- Shows a turret's serial number: one line of up to ten characters, 5 mm high.
- It sits on the flat side of a painted aluminium post, 100 mm wide. The free height there is 56 mm, below the post's top edge.
- The post is a sealed cable way and must not be opened.
- People brush past it with gloves and straps.
- It carries no load. It must stay readable after rain, mud and washing.
- 20 a year.

At 20 a year the number needs no letters. Ten figures 5 mm high, each 2.5 mm wide with 1 mm between, take 34 mm, so the plate is 40 mm long. Its height of 14 mm leaves a margin of 4.5 mm above and below the line. That is well inside the free side of the post.

I cut it by laser from 1 mm 5052-H32. The alloy stands up to rain unpainted, so the marking does not depend on a coat of paint. A blank plate would show no number, so each plate's own is engraved in it, 5 mm high and 0.2 mm deep, before it is glued on; that leaves 0.8 mm of metal, and washing cannot take the number off. The program cuts 0123456789 as a sample; each plate's own number takes its place in `SERIAL`.

The plate is glued. Screws or rivets would pierce the sealed post, and a plate this light needs no more than adhesive. At 1 mm it hardly stands out from the surface, and its corners have a 2 mm radius, so gloves and straps slide over them.

The part in CadQuery (millimetres):

```python
"""Pedestal plate, drawn at its place on the machine.

The origin is on the ground under the turret's axis, with z up. The post's side is at y = -90 and its top edge at z = 624.
"""

import cadquery as cq

PEDESTAL_X, PEDESTAL_Y, PEDESTAL_TOP = (80, 180), (-90, -30), 624
SERIAL = "0123456789"  # a sample; each plate has its own number, of up to ten figures
FIGURE_PITCH, ENGRAVED = 3.5, 0.2
STROKES = {"a": ((0, 2.5), (4.5, 5)), "b": ((2, 2.5), (2.25, 5)), "c": ((2, 2.5), (0, 2.75)), "d": ((0, 2.5), (0, 0.5)),
           "e": ((0, 0.5), (0, 2.75)), "f": ((0, 0.5), (2.25, 5)), "g": ((0, 2.5), (2.25, 2.75))}  # in a field of 2.5 x 5
FIGURES = ["abcdef", "bc", "abdeg", "abcdg", "bcfg", "acdfg", "acdefg", "abc", "abcdefg", "abcdfg"]  # the strokes of 0 to 9

p = (
    cq.Workplane("XY")
    .box(40, 1, 14, centered=False)
    .edges("|Y")
    .fillet(2)
    .translate((PEDESTAL_X[0] + 9, PEDESTAL_Y[0] - 1, PEDESTAL_TOP - 18))
)

start, foot, face = PEDESTAL_X[0] + 29 - (FIGURE_PITCH * len(SERIAL) - 1) / 2, PEDESTAL_TOP - 13.5, PEDESTAL_Y[0] - 1
for k, figure in enumerate(SERIAL):  # engraved in the outer face, in the middle of the plate
    x = start + FIGURE_PITCH * k
    for stroke in FIGURES[int(figure)]:
        us, vs = STROKES[stroke]
        p = p.cut(
            cq.Workplane("XY")
            .box(us[1] - us[0], ENGRAVED, vs[1] - vs[0], centered=False)
            .translate((x + us[0], face, foot + vs[0]))
        )

result = p
```
